The head of a toy figure is also its battery box, open below. Datum: the middle of the lid's underside, x across, z up, the front at −y.
- Lid: 65.2 × 24.9 mm, rim at z 4.2. Four latches, at x ±20.3 on front and back, hook over ledges at z 11.6. A child pulls the box off to change the cell.
- Cell: AA, up to 14.5 × 50.5 mm, lying along x at z 8.9.
- Two contact strips, 4 mm wide, lie under the ceiling. Their 1.8 mm fixing holes are at x 24, 15.5, −13 and −19.6. The strip at +x is 0.3 mm thick; the other, 0.2 mm thick, ends in a leaf on the plug. A flat fuse joins the two, its body 9 × 5 × 0.8 mm at x 1.
- A spring contact with wings 7 mm wide backs the cell at −x. In a fall the cell may press it no more than about 1 mm.
- Eyes: holes for 4.2 mm pegs, 3.4 mm deep, with crush ribs that grip, on the front at x ±23.8, z 11.9.
- A switch plug's tongue, 4.2 × 3.6 × 11.3 mm, enters from above at x −26.7 and seats at z 25.9.

ABS is moulded with 1.3 mm walls. The eyes' pegs stand out from the front, so a slide forms that side, and a second one forms the back.

Two ribbed saddles, 14.9 mm wide, cradle the cell. Two more ribs stop a full-length one at most 1 mm behind its seat, so a fall lands on plastic and not on the spring. The spring contact's wings slide into a dovetail and bite there.

The ceiling has four 1.7 mm pegs. The strips drop over them, and heat spreads the pegs into 3.4 mm heads, which needs no screws.

Over the plug the roof rises into a small tower, which gives the tongue its depth beyond the cell's end. On each long side a tongue flanks the lid, with a finger notch for pulling the box off. The latch ledges are 0.7 mm deep. Windows in the roof above them let the mould's steel reach down, so they need no slides.

CAD program (CadQuery, mm):

```python
"""Battery box."""

import math
import cadquery as cq

DRAFT, DEEP_DRAFT, SHUT_DRAFT = 1, 0.55, 2.3  # small pieces, deep walls, steel that shuts on steel
RIB = 1.2
COVE = 0.7
PLAY = 0.1
FLOAT = 0.05
LEAD = 0.3
PEG_HOLE = 4.2
HEAD_X, HEAD_Y, HEAD_Z, LID_Z, HEAD_WALL, HEAD_CROWN = 32.6, 12.45, 18.6, 4.2, 1.3, 0.35
TONGUE_X, GRIP_X, GRIP_Z = 17.2, (7.2, 5.4), 3.1
LATCH_X = 20.3
LATCH_W = 5.4
LATCH_Z = 11.6
LEDGE = 0.7
TOWER_X, TOWER_Y, TOWER_Z, TOWER_FLARE = (-32.1, -21.5), 6.9, 25.9, 18
CELL_L = 50.3
CELL_Z, CELL_POCKET, SADDLES = 8.9, 14.9, (-10, 14)
CELL_STOP_Y, CELL_STOP_GAP, CELL_STOP_LEAD = 3.3, 1, 1  # two ribs behind the cell's base
STRIP_T = 0.3
LEAF_T = 0.2
STRIP_W = 4
STRIP_PEG, PLUS_PEGS, LEAF_PEGS, CEILING_END = 1.7, (15.5, 24), (-19.6, -13), -22
STAKE_D, STAKE_H = 3.4, 0.65
WING_W, WING_Z, WING_BITE, DOVETAIL_L = 7, (7.5, 13.5), 0.07, 1.5
PLUG_X = -26.7
PLUG_TONGUE = (1.8, 1.8)
BLADE_X = (0.5, 2.1)
EYE_X = 29.1
EYE_Z = 21.1
EYE_BOSS_H = 4.4
EYE_HOLES_R = 10.6
EYE_MOUTH = 1


def sin(degrees):
    return math.sin(math.radians(degrees))


def cos(degrees):
    return math.cos(math.radians(degrees))


def tan(degrees):
    return math.tan(math.radians(degrees))


HEAD_CEILING, HEAD_INSIDE = HEAD_Z - HEAD_WALL, HEAD_X - HEAD_WALL - 0.2
STRIP_X = HEAD_INSIDE - PLAY - FLOAT / 2 - STRIP_T / 2
CELL_BASE = STRIP_X - STRIP_T / 2 - CELL_L
EYE_PEGS = [(side * (EYE_X - EYE_HOLES_R * cos(60)), EYE_Z - EYE_HOLES_R * sin(60)) for side in (1, -1)]


def frustum(near, far):
    """A solid between two outlines whose edges are parallel, pair by pair."""
    sides = [[near[k - 1], near[k], far[k], far[k - 1]] for k in range(len(near))]
    faces = [cq.Face.makeFromWires(cq.Wire.makePolygon(p, close=True)) for p in (near, far, *sides)]
    return cq.Workplane(obj=cq.Solid.makeSolid(cq.Shell.makeShell(faces)))


def pad(points, z0, z1, draft):
    """A convex, counterclockwise outline extruded from z0 to z1. Its walls lean in by draft on the way."""
    inset, far = abs(z1 - z0) * tan(draft), []
    for k, (x, y) in enumerate(points):
        (xa, ya), (xb, yb) = points[k - 1], points[(k + 1) % len(points)]
        a = math.degrees(math.atan2(y - ya, x - xa))
        b = math.degrees(math.atan2(yb - y, xb - x))
        miter = inset / (1 + cos(b - a))
        far.append((x - miter * (sin(a) + sin(b)), y + miter * (cos(a) + cos(b)), z1))
    return frustum([(x, y, z0) for x, y in points], far)


def block(x0, x1, y0, y1, z0, z1, draft=0):
    """A box that has its size at z0. Its sides -x, +x, -y, +y lean in toward z1, by one draft or by four."""
    a, b, c, d = (abs(z1 - z0) * tan(angle) for angle in (draft if isinstance(draft, tuple) else [draft] * 4))
    near = [(x0, y0, z0), (x1, y0, z0), (x1, y1, z0), (x0, y1, z0)]
    far = [(x0 + a, y0 + c, z1), (x1 - b, y0 + c, z1), (x1 - b, y1 - d, z1), (x0 + a, y1 - d, z1)]
    return frustum(near, far)


LEDGE_Y, LEDGE_W = HEAD_Y - HEAD_WALL - LEDGE, LATCH_W + 2 * LEAD
STAKES = [(x, STRIP_T) for x in PLUS_PEGS] + [(x, LEAF_T) for x in LEAF_PEGS]


def head_plan():
    """The ends are crowned, as the two sides draw off them."""
    x, y = HEAD_X, HEAD_Y
    return [(x, 0), (x - HEAD_CROWN, y), (HEAD_CROWN - x, y), (-x, 0), (HEAD_CROWN - x, -y), (x - HEAD_CROWN, -y)]


def saddle(x):
    """Half of a rib that cradles the cell. The contacts and the fuse run between the halves."""
    pocket, mouth = CELL_POCKET / 2, CELL_POCKET / 2 + 0.4
    across = cq.Workplane("YZ", origin=(x - RIB, 0, CELL_Z))
    return (
        block(x - RIB / 2, x + RIB / 2, STRIP_W / 2 + 0.8, HEAD_Y, CELL_Z - 1.5, HEAD_Z, -DEEP_DRAFT)
        .cut(across.circle(pocket).extrude(2 * RIB))
        .cut(across.polyline([(pocket, 0), (mouth, -2), (-mouth, -2), (-pocket, 0)]).close().extrude(2 * RIB))
    )


def cell_stop(lip):
    """A rib from the dovetail's lip, beside the spring. The cell's base lands on it before the spring can take a set."""
    return (
        block(lip - LEAD, CELL_BASE - CELL_STOP_GAP, CELL_STOP_Y, CELL_STOP_Y + RIB, WING_Z[0] - 1, TOWER_Z,
              (0, -2 * DRAFT, -DEEP_DRAFT, -DEEP_DRAFT))
        .edges("<Z").edges(">X").chamfer(CELL_STOP_LEAD)
    )


inner_y, grow = HEAD_Y - HEAD_WALL, -DEEP_DRAFT
tongue_x, tongue_y = BLADE_X[1] + PLAY, PLUG_TONGUE[1] + PLAY

box = cq.Workplane("XY", origin=(0, 0, LID_Z)).polyline(head_plan()).close().extrude(HEAD_Z - LID_Z)
box = box.union(block(*TOWER_X, -TOWER_Y, TOWER_Y, TOWER_Z, HEAD_Z, (grow, -TOWER_FLARE, -DRAFT, -DRAFT)))

# tongues that flank the lid, each with a finger notch
edge = [(TONGUE_X, LID_Z), (TONGUE_X, 0), (GRIP_X[0], 0), (GRIP_X[1], GRIP_Z)]
outline = edge + [(-x, z) for x, z in edge[::-1]]
tongue = cq.Workplane("XZ", origin=(0, HEAD_Y, 0)).polyline(outline).close().extrude(HEAD_WALL)
box = box.union(tongue).union(tongue.mirror("XZ"))
box = box.cut(block(-HEAD_X, HEAD_X, -inner_y, inner_y, LID_Z, 0, -DRAFT))

# the room inside, less its ribs
room = (
    block(-HEAD_INSIDE, HEAD_INSIDE, -inner_y, inner_y, LID_Z, HEAD_CEILING, DEEP_DRAFT)
    .edges("not <Z").fillet(COVE)
)
tower = (
    block(0.3 - HEAD_INSIDE, TOWER_X[1] - RIB, RIB - TOWER_Y, TOWER_Y - RIB, TOWER_Z - RIB, HEAD_CEILING - 1,
          (grow, -TOWER_FLARE, grow, grow))
    .edges("not <Z").fillet(COVE)
)
room = room.union(tower)
# backs the plug contact up to its leaf
room = room.cut(block(CEILING_END, 0, -STRIP_W / 2, STRIP_W / 2, HEAD_CEILING, TOWER_Z, grow))

wing, lip, outer = WING_W / 2, DOVETAIL_L - STRIP_X, WING_W / 2 + HEAD_WALL  # dovetail for the minus contact
flank = [
    (-HEAD_X, wing + 0.9),
    (STRIP_T / 2 - STRIP_X, wing - WING_BITE),
    (lip, wing - DOVETAIL_L / 2),
    (lip, outer),
    (-HEAD_X, outer),
]
ribs = [
    block(PLUG_X - 0.6, PLUG_X + 0.6, tongue_y + 0.1, HEAD_Y, HEAD_CEILING + 1, TOWER_Z, grow),
    *[saddle(x) for x in SADDLES],
    pad(flank, WING_Z[1], WING_Z[0] - 1, DEEP_DRAFT),
    block(-HEAD_X, lip, STRIP_W / 2 + LEAD, outer, WING_Z[1], TOWER_Z, grow),
    cell_stop(lip),
    *[block(x - LEDGE_W / 2, x + LEDGE_W / 2, LEDGE_Y, HEAD_Y, LATCH_Z - 2, LATCH_Z) for x in (LATCH_X, -LATCH_X)],
]
for rib in ribs:
    room = room.cut(rib).cut(rib.mirror("XZ"))
box = box.cut(room)

# In the box's top, over each ledge that the lid latches on.
for x in (LATCH_X, -LATCH_X):
    window = block(x - LEDGE_W / 2, x + LEDGE_W / 2, LEDGE_Y - 0.5, HEAD_Y - HEAD_WALL, LATCH_Z, HEAD_Z,
                   (-SHUT_DRAFT, -SHUT_DRAFT, -SHUT_DRAFT, -DEEP_DRAFT))
    box = box.cut(window).cut(window.mirror("XZ"))

box = box.cut(block(PLUG_X - tongue_x, PLUG_X + tongue_x, -tongue_y, tongue_y, TOWER_Z - RIB - PLAY, TOWER_Z))

eye_pegs = (
    cq.Workplane("XZ", origin=(0, -HEAD_Y, 0))
    .pushPoints(EYE_PEGS)
    .circle(PEG_HOLE / 2)
    .extrude(EYE_BOSS_H - EYE_MOUTH)
    .faces("<Y")
    .chamfer(LEAD)
)
box = box.union(eye_pegs)

for x, strip_t in STAKES:  # the pegs are heat-staked over the contacts
    peg = cq.Workplane("XY", origin=(x, 0, HEAD_CEILING)).circle(STRIP_PEG / 2).extrude(-strip_t)
    head = cq.Workplane("XY", origin=(x, 0, HEAD_CEILING - strip_t)).circle(STAKE_D / 2).extrude(-STAKE_H)
    box = box.union(peg).union(head)

result = box
```
